- Purpose: lead up to 10 W from the transistors of a robot joint's drive board into the metal motor housing under it.
- The board's underside is 13 mm above the housing's flat seat. The transistors hang about 1 mm below the board, in a row 33 mm long and 6 mm wide.
- A soft insulating pad, 1.2 mm thick when free, goes between and should be squeezed by a quarter or so.
- The row is centred 27.5 mm from the joint's axis, square to the radius. A round collar of 23.8 mm radius stands inside it.
- The housing has two M2 threads, 12 mm apart along the row; its floor is 6 mm thick.
- No metal but the pad's flat support may come near the live parts.
- Needed: 6,000 a year.

This is a short heat path with a fixed height, so a plain bar will do. Flat bar of 6061-T6, 6.35 x 11.11 mm, is a stock inch size (1/4 x 7/16). Sawn to 35 mm it needs only two holes.

Stood on edge, it is 11.11 mm high and leaves 0.9 mm under the transistors, which squeezes the pad by about a quarter. Its width covers the row, and its inner face stays 0.5 mm clear of the collar.

Heat crosses 222 mm² of aluminium: 10 W × 0.0111 m / (167 W/m K × 222 mm²) gives about 3 K, far less than the pad will take.

Two 2.4 mm holes, 12 mm apart, have counterbores 4.2 mm wide and 3.5 mm deep. The M2 heads, 2 mm high, then lie 1.5 mm below the top and can't press through the pad.

CAD program (CadQuery, mm):

```python
"""Heat block. Leads the heat of the arm board's transistors into the motor housing."""

import cadquery as cq

THREAD = {1.6: (0.35, 1.8), 2: (0.4, 2.4), 2.5: (0.45, 2.9), 3: (0.5, 3.4), 4: (0.7, 4.5), 5: (0.8, 5.5), 6: (1, 6.6)}  # pitch, clearance hole
HEAT_BLOCK = (6.35, 35, 11.11)
HEAT_SCREWS = 12
HEAT_HEAD = (4.2, 3.5)

block = (
    cq.Workplane("XY")
    .box(*HEAT_BLOCK, centered=(True, True, False))
    .faces(">Z")
    .workplane()
    .pushPoints([(0, side * HEAT_SCREWS / 2) for side in (1, -1)])
    .cboreHole(THREAD[2][1], HEAT_HEAD[0], HEAT_HEAD[1])
)

result = block
```
